A small arch of 0.8 mm wire is soldered upright into a circuit board and pulled upward by a spring hook; this part keeps the arch square and its legs at their spacing while it is handled and soldered from below. The legs are 5.08 mm apart and straight up to 5.5 mm above the board's top. The hook, a 1.3 mm wire, crosses midway between them with its underside 6.4 mm up, and dips about 1.5 mm lower while it is threaded. A heat sink leaves 5.6 mm from the centre along the line of the legs and 4.2 mm across it. The material must be V-0, and 100,000 are needed a year.

The part must grip two thin wires without play, so it is moulded around them, with the arch lying in the tool's parting face. PA6-GF30 V0 meets the flame rating, and its glass fibre keeps it stiff while the legs are hot from soldering.

The foot is a bar 7.4 x 2.5 mm and 2.3 mm high with rounded corners. It sits flat on the board and encloses both legs. Between them a tower rises to 4.2 mm. Its ends lie on the legs' centrelines, so half of each wire stays bedded in it and the legs can't lean toward each other.

The tower stops 2.2 mm below the hook's resting place, which leaves about 0.7 mm when the hook dips on its way in.

The model, in CadQuery:

```python
"""Anchor base."""

import cadquery as cq

LOOP_D = 0.8
LOOP_SPAN = 5.08
ANCHOR_L, ANCHOR_W, ANCHOR_H, TOWER_H = 7.4, 2.5, 2.3, 4.2


def make_anchor_loop():
    # the two straight legs of the loop, where they pass through the base
    return (
        cq.Workplane("XY", origin=(0, 0, -1))
        .pushPoints([(-LOOP_SPAN / 2, 0), (LOOP_SPAN / 2, 0)])
        .circle(LOOP_D / 2)
        .extrude(TOWER_H + 2)
    )


base = (
    cq.Workplane("XY")
    .box(ANCHOR_L, ANCHOR_W, ANCHOR_H, centered=(True, True, False))
    .edges("|Z")
    .fillet(ANCHOR_W / 4)
)
tower = cq.Workplane("XY").box(
    LOOP_SPAN, ANCHOR_W, TOWER_H, centered=(True, True, False)
)

result = base.union(tower).cut(make_anchor_loop())
```
